A robot's camera head turns endlessly about a fixed upright post; design the post. Heights are in mm above the base plate's top face.

- Base plate: 50 bore; four M6 screws from below, on a 68 circle.
- Two ball bearings, 40 × 68 × 15, sit at 12 to 27 and 35 to 50. Their outer rings and the hub round them, 80 wide, turn. A standard 40 mm circlip holds the upper one.
- A clutch cartridge, bore 22, slides on from above, rests at 67 and ends at 106. Two M4 set screws at 101.5, a quarter turn apart, drive it with 5 Nm.
- A slip ring capsule, 15.9 thick and 26 long, hangs in the top end from its 22 mm flange. Its wires run down through the post.
- Somebody may push the head with 100 N at 173.
- Damp air; no rust, since nobody regreases it.
- 200 a year.

Each neighbour asks for its own diameter on one axis, so this is a turned piece. Stainless 303 cuts well and needs no coating on its fits.

From below come a 49.94 mm spigot for the plate's bore and an 84 mm flange, 9 mm thick, with four tapped M6 holes. A 47 mm collar, 3 mm high, lifts the lower bearing by its inner ring only, so the turning hub clears the flange. The bearing seats are ground to 40.01 mm for a press fit, and the clutch's seat to 21.97 mm so that it slides on. Two milled flats keep the set screws from slipping.

Inside, a 30 mm bore gives the wires room. Above it, 16 mm holds the capsule and leaves 3 mm of wall in the clutch's seat.

Strength isn't the limit: the push makes 16 Nm at the lower bearing, and the 40/30 mm section sees under 4 MPa.

The part in CadQuery (millimetres):

```python
"""Spindle. z counts from the floor under the robot; the base plate's top face, the brief's zero, is at BASE_Z = 1040."""

import cadquery as cq

PLATE_T = 12
CAP_Z = 1016
BASE_Z = CAP_Z + 2 * PLATE_T
SEAM_Z = 1086
FLOOR_Z = SEAM_Z + 6

SPINDLE_PILOT = 50
PAN_BEARING_Z = (BASE_Z + 12, FLOOR_Z - 17)
CLUTCH_BORE = 22
CLUTCH_Z = 15
THREAD_END = 45
CLUTCH_END = 54
CLUTCH_SCREW_Z, CLUTCH_SCREW_ANGLES, CLUTCH_FLAT, CLUTCH_FLAT_W = (THREAD_END + CLUTCH_END) / 2, (45, 135), 10.5, 10
CLUTCH_SEAT = 21.97
PAN_SEAT = 40.01
SPINDLE_TOP, SLIP_RING_D, SPINDLE_BORE, SPINDLE_BORE_END = FLOOR_Z + CLUTCH_END, 16, 30, FLOOR_Z + 8

EDGE = 0.5  # lead-in chamfer
PILOT_R = (SPINDLE_PILOT - 0.06) / 2

# The half section as corners (radius, height), up the outside and down the bore.
SPINDLE_PROFILE = [
    # pilot
    (PILOT_R - EDGE, BASE_Z - 5),
    (PILOT_R, BASE_Z - 5 + EDGE),
    (PILOT_R, BASE_Z),
    # flange
    (42 - EDGE, BASE_Z),
    (42, BASE_Z + EDGE),
    (42, BASE_Z + 9 - EDGE),
    (42 - EDGE, BASE_Z + 9),
    # bearing shoulder
    (23.5, BASE_Z + 9),
    (23.5, PAN_BEARING_Z[0] - EDGE),
    (23.5 - EDGE, PAN_BEARING_Z[0]),
    # bearing seat and groove
    (PAN_SEAT / 2, PAN_BEARING_Z[0]),
    (PAN_SEAT / 2, PAN_BEARING_Z[1] + 15),
    (18.75, PAN_BEARING_Z[1] + 15),
    (18.75, PAN_BEARING_Z[1] + 17),
    (19.95, PAN_BEARING_Z[1] + 17),
    (19.95, FLOOR_Z + CLUTCH_Z - EDGE),
    (19.95 - EDGE, FLOOR_Z + CLUTCH_Z),
    # clutch seat
    (CLUTCH_SEAT / 2, FLOOR_Z + CLUTCH_Z),
    (CLUTCH_SEAT / 2, SPINDLE_TOP - EDGE),
    (CLUTCH_SEAT / 2 - EDGE, SPINDLE_TOP),
    # bore
    (SLIP_RING_D / 2 + EDGE, SPINDLE_TOP),
    (SLIP_RING_D / 2, SPINDLE_TOP - EDGE),
    (SLIP_RING_D / 2, SPINDLE_BORE_END),
    (SPINDLE_BORE / 2, SPINDLE_BORE_END),
    (SPINDLE_BORE / 2, BASE_Z - 5 + EDGE),
    (SPINDLE_BORE / 2 + EDGE, BASE_Z - 5),
]

spindle = cq.Workplane("XZ").polyline(SPINDLE_PROFILE).close().revolve(360, (0, 0, 0), (0, 1, 0))

screw_holes = (
    cq.Workplane("XY", origin=(0, 0, BASE_Z))
    .polarArray(68 / 2, 45, 360, 4)
    .circle(6 / 2)
    .extrude(9)
)
spindle = spindle.cut(screw_holes)

# Flats for the clutch's set screws
clutch_flat = cq.Workplane("XY", origin=(CLUTCH_FLAT, 0, FLOOR_Z + CLUTCH_SCREW_Z)).box(
    2, CLUTCH_BORE, CLUTCH_FLAT_W, centered=(False, True, True)
)
for angle in CLUTCH_SCREW_ANGLES:
    spindle = spindle.cut(clutch_flat.rotate((0, 0, 0), (0, 0, 1), angle))

result = spindle
```
